Inner frame of a ball-shaped phone turner. It rotates with the dome and carries all the electrics. Datum: ball centre, z up, front -y, mm.
- Bearing: 24 outside, 5 wide, lower face z -21. A clamp ring meets the frame at z -21.5, with three screws at radius 15.9, one at the rear.
- Motor: ears at z -11.5, screws at (±15.5, 7), shaft down the axis.
- Cell 42 x 30 x 8, on edge, front face y -14.8, on 1 mm tape.
- Camera board 29 wide, 1 thick, front y -21.4, foot z -10. Camera 8.5 square, nose at y -30.4, z 9.4, aimed 15 degrees up.
- Power board: underside z 8.8, screws (±12, 17), charging socket centred at (5, 24.2) with its mouth to the rear; takes the charging plug's push.
- Dome: four 5 mm bosses ending at z 4, radius 27.5, at -135, -45, 32 and 148 degrees from +x, screwed from below.
- Fixed bowl: inside radius 32.5; lip inside radius 31.9, top z 1.7. Splashes cross it.
- 1 N m tipping. 50,000 a year.

Nearly everything here is set down from above, so the frame is a dish with posts standing in it, moulded in ABS and parted at its rim.

The dish has a 1.5 mm wall and follows the bowl. Its rim rises to z 2.6, 0.9 mm above the bowl's lip, so that splashes stay outside.

The bearing seat is 23.92 mm across, 0.08 mm tight, and ends in a shoulder. The clamp ring then traps the outer ring from below.

Four towers meet the dome's bosses. Each is hollow underneath, so that a driver reaches its screw, and has a shallow recess on top that centres the boss.

Two slotted posts guide the camera board. Two more are cut to a sloping bed that sets the camera's 15 degrees without a separate bracket. The cell is taped to an upright wall and boxed in by low stops.

Low gussets tie the power board's posts to the rear wall, against the charging plug's push, and a rib stands under its socket.

The model, in build123d:

```python
"""Chassis."""

import functools
import math
from build123d import *

DRAFT, LEAST_DRAFT = 1, 0.6  # degrees
LOW = (Align.CENTER, Align.CENTER, Align.MIN)
SCREW_L = 6.5
PILOT, CLEAR, HEAD_ROOM, BOSS = 1.75, 2.6, 4.8, 5
PORT_X = 5
BEARING_OD = 24
BEARING_W = 5
BEARING_Z = -21
RING_Z = -24.75
RING_T = 3.25
RING_SCREW_R = 15.9
HOUSING_Z, HOUSING_R = RING_Z + RING_T, 13.8
TRAY_R, TRAY_RIM_R, TRAY_WALL, TRAY_FLOOR, TRAY_TOP = 31.6, 31.3, 1.5, -11.5, 2.6  # its rim stands over the bowl's lip, so that splashes stay out of it
TOWER_R, TOWER_ANGLES, TOWER_W, TOWER_Z, TOWER_T = 27.5, (45, 122, -122, -45), 7.8, 4, 1.8
CAN_OFFSET = 7
EAR_PITCH = 31
CELL_L = 42
CELL_T = 8
CELL_Y = -14.8
TAPE_T = 1
BOARD_T = 1
CAMERA_BOARD_Y = 20.4
CAMERA_BOARD_W = 29
CAMERA_BOARD_FOOT = -10
MODULE_W = 8.5
MODULE_H = 5.2
NOSE_Y, NOSE_Z, CAMERA_TILT = 30.4, 9.4, 15  # close behind its pane, it sees from 11 degrees below the horizon to 41 above
CRADLE_X, CRADLE_Y, CRADLE_TOP = (2.7, 5.4), (24, 28), 9.6
POWER_BOARD_Z = 8.8
POWER_POSTS, GUSSET_Z = [(-12, 17), (12, 17)], -3


def outline(*steps):
    """A closed flat outline of corners (u, v) and arcs (through, end)."""
    edges, at = [], steps[0]
    for step in (*steps[1:], steps[0]):
        if isinstance(step[0], tuple):
            edges.append(Edge.make_three_point_arc(at, *step))
            at = step[1]
        elif step != at:
            edges.append(Edge.make_line(at, step))
            at = step
    return Face(Wire(edges))


def polar(radius, degrees):
    return radius * math.cos(math.radians(degrees)), radius * math.sin(math.radians(degrees))


def slope(length, degrees=DRAFT):
    return length * math.tan(math.radians(degrees))


def at_height(radius, z):
    """The point of a ball's section at height z."""
    return math.sqrt(radius**2 - z**2), z


def at_width(radius, r, side=-1):
    """The point of a ball's section at r from the axis, below or above its centre."""
    return r, side * math.sqrt(radius**2 - r**2)


def post(diameter, end, root, draft=DRAFT, mode=Mode.ADD):
    """A boss or a cored hole along z, of that diameter at its end and wider by the draft at its root."""
    small, large, height = diameter / 2, diameter / 2 + slope(abs(end - root), draft), abs(end - root)
    with Locations((0, 0, min(end, root))):
        if draft:
            Cone(*((large, small) if root < end else (small, large)), height, align=LOW, mode=mode)
        else:
            Cylinder(small, height, align=LOW, mode=mode)


def hole(diameter, end, mouth, draft=0):
    post(diameter, end, mouth, draft, Mode.SUBTRACT)


def pilot(end, mouth, diameter=PILOT):
    """The cored hole of a thread-forming screw, of that diameter where the thread grips."""
    hole(diameter - 2 * slope(abs(end - mouth) - 2.5, LEAST_DRAFT), end, mouth, LEAST_DRAFT)


def drafted(face, plane, *depths, draft=DRAFT):
    """A prism that is widest on a parting plane and narrows over each of these signed depths."""
    parts = [Solid.extrude_taper(plane * (face if face.normal_at().Z * d > 0 else -face), plane.z_dir * d, draft) for d in depths]
    return parts[0].fuse(*parts[1:]) if parts[1:] else parts[0]


FRONT = -90  # where the camera looks, as an angle about z
TOWERS = [Rot(0, 0, FRONT + angle) * Pos(TOWER_R, 0) for angle in TOWER_ANGLES]
RING_SCREWS = [polar(RING_SCREW_R, FRONT + 60 + 120 * k) for k in range(3)]
MOTOR_SCREWS = [(side * EAR_PITCH / 2, CAN_OFFSET) for side in (-1, 1)]
FORWARD = Plane.XZ  # u = x, v = z, looking out to the front
MODULE = FORWARD.location * Pos(0, NOSE_Z, NOSE_Y) * Rot(-CAMERA_TILT, 0, 0) * Pos(0, 0, -MODULE_H)


def tray(inset=0):
    """The chassis's dish as a solid that runs on upward, or the room inside it."""
    ball, rim, floor = TRAY_R - inset, TRAY_RIM_R - inset, TRAY_FLOOR - TRAY_WALL + inset
    with BuildPart() as dish:
        with BuildSketch(Plane.XZ):
            add(outline((0, floor), at_height(ball, floor), (polar(ball, -15), at_width(ball, rim - 0.1)), (rim, TRAY_TOP),
                        (rim + (0.25 if inset else -0.25), 15), (0, 15)))
        revolve(axis=Axis.Z)
    return dish.part


def alcove(width):
    """Plan of a screw tower, open towards the rim."""
    return outline((0, width / 2), ((-width / 2, 0), (0, -width / 2)), (6, -width / 2), (6, width / 2))


def screw_well():
    """The room under a tower, by which the driver reaches its screw."""
    under = TRAY_FLOOR - TRAY_WALL
    return drafted(alcove(HEAD_ROOM + 0.7), Plane.XY.offset(under), TOWER_Z - TOWER_T - under, draft=LEAST_DRAFT)


def cradle():
    """Two posts that aim the camera upward. The camera board's indicator lamp shines out between them."""
    height = CRADLE_TOP - TRAY_FLOOR + 1
    with BuildPart() as posts:
        with BuildSketch(Plane.XY.offset(CRADLE_TOP)):
            with Locations(*((side * sum(CRADLE_X) / 2, -sum(CRADLE_Y) / 2) for side in (-1, 1))):
                Rectangle(CRADLE_X[1] - CRADLE_X[0], CRADLE_Y[1] - CRADLE_Y[0])
        extrude(amount=-height, taper=-LEAST_DRAFT)
        with BuildSketch(Plane(MODULE * Pos(0, -MODULE_W / 2) * Rot(-90, 0, 0))):  # the module's bed, wider at the top
            Rectangle(MODULE_W + 0.1, 2 * MODULE_H, align=(Align.CENTER, Align.MAX))
        with BuildSketch(Plane(MODULE * Pos(0, MODULE_W / 2) * Rot(-90, 0, 0))):
            Rectangle(MODULE_W + 0.4, 2 * MODULE_H, align=(Align.CENTER, Align.MAX))
        loft(ruled=True, mode=Mode.SUBTRACT)
    return posts.part


@functools.cache
def make_chassis():
    """Turns with the dome and carries motor, cell and boards"""
    under, shoulder = TRAY_FLOOR - TRAY_WALL, BEARING_Z + BEARING_W
    floor, cell_wall = Plane.XY.offset(under + 0.5), CELL_Y - TAPE_T
    with BuildPart() as chassis:
        add(tray())
        split(bisect_by=Plane.XY.offset(TRAY_TOP), keep=Keep.BOTTOM)
        add(tray(TRAY_WALL), mode=Mode.SUBTRACT)
        with BuildPart():
            tower = drafted(alcove(TOWER_W + 0.3), floor, TOWER_Z + 0.8 - floor.origin.Z, draft=LEAST_DRAFT)
            with Locations(*TOWERS):
                add(tower)
            with BuildSketch(floor):  # guides for the camera board, and the wall that the cell is taped to
                with Locations(*((side * (CAMERA_BOARD_W / 2 + 0.45), -CAMERA_BOARD_Y - BOARD_T / 2) for side in (-1, 1))):
                    Rectangle(3.2, 4.2)
                with Locations((0, cell_wall - 0.7)):
                    Rectangle(36, 1.5)
            extrude(amount=TOWER_Z - floor.origin.Z, taper=LEAST_DRAFT)
            with BuildSketch(floor):  # stops round the cell
                with Locations(*((side * (CELL_L / 2 + 1.2), CELL_Y + CELL_T / 2 + 0.5) for side in (-1, 1))):
                    Rectangle(1.4, 5)
                with Locations(*((side * 15, CELL_Y + CELL_T + 1.6) for side in (-1, 1))):
                    Rectangle(6, 1.4)
            extrude(amount=7, taper=DRAFT)
            with BuildSketch(floor):  # rest under the charging socket
                with Locations((PORT_X, 24)):
                    Rectangle(1.6, 8, align=(Align.CENTER, Align.MIN))
            extrude(amount=POWER_BOARD_Z - floor.origin.Z, taper=LEAST_DRAFT)
            with BuildSketch(Plane.YZ):
                Polygon((26.3, POWER_BOARD_Z), (30, TRAY_TOP), (33, TRAY_TOP), (33, POWER_BOARD_Z), align=None)
            extrude(amount=12, mode=Mode.SUBTRACT)
            with Locations(*POWER_POSTS):
                post(BOSS, POWER_BOARD_Z, floor.origin.Z)
            with BuildSketch(floor):  # gussets that take the push of the charging plug
                with Locations(*POWER_POSTS):
                    Rectangle(1.3, 14, align=(Align.CENTER, Align.MIN))
            extrude(amount=GUSSET_Z - floor.origin.Z, taper=LEAST_DRAFT)
            add(cradle())
            add(tray(), mode=Mode.INTERSECT)
        post(2 * HOUSING_R, HOUSING_Z, under)  # bearing housing
        with Locations(*RING_SCREWS):
            post(BOSS + 0.2, HOUSING_Z, under)
            pilot(HOUSING_Z + 7, HOUSING_Z)
        with Locations(*MOTOR_SCREWS):
            post(BOSS + 2, TRAY_FLOOR - SCREW_L, under)
            pilot(TRAY_FLOOR - SCREW_L, TRAY_FLOOR)
        with BuildSketch(Plane.XZ):  # seat of the 6802's outer ring
            seat = BEARING_OD / 2 - 0.04
            Polygon((0, HOUSING_Z), (seat + 0.45, HOUSING_Z), (seat + 0.07, HOUSING_Z + 0.5), (seat, shoulder - 2.8), (seat, shoulder), (11.1, shoulder), (11.15, shoulder + 1.2),
                    (11.7, shoulder + 1.8), (11.8, TRAY_FLOOR), (0, TRAY_FLOOR), align=None)
        revolve(axis=Axis.Z, mode=Mode.SUBTRACT)
        with Locations(*TOWERS):
            add(screw_well(), mode=Mode.SUBTRACT)
            hole(CLEAR, TOWER_Z, TOWER_Z - TOWER_T)
            hole(BOSS + 0.15, TOWER_Z, TOWER_Z + 0.8, 10)  # locates the dome's boss
        with Locations(*POWER_POSTS):
            pilot(POWER_BOARD_Z - 6.2, POWER_BOARD_Z)
            hole(2.4, POWER_BOARD_Z - 7.4, under, DRAFT)
        with BuildSketch(Plane.XY.offset(TOWER_Z)):
            with Locations((0, -CAMERA_BOARD_Y - BOARD_T / 2)):
                Rectangle(CAMERA_BOARD_W + 0.5, BOARD_T + 0.45)
        extrude(amount=CAMERA_BOARD_FOOT - TOWER_Z, taper=LEAST_DRAFT, mode=Mode.SUBTRACT)
    return chassis.part


result = make_chassis()
```
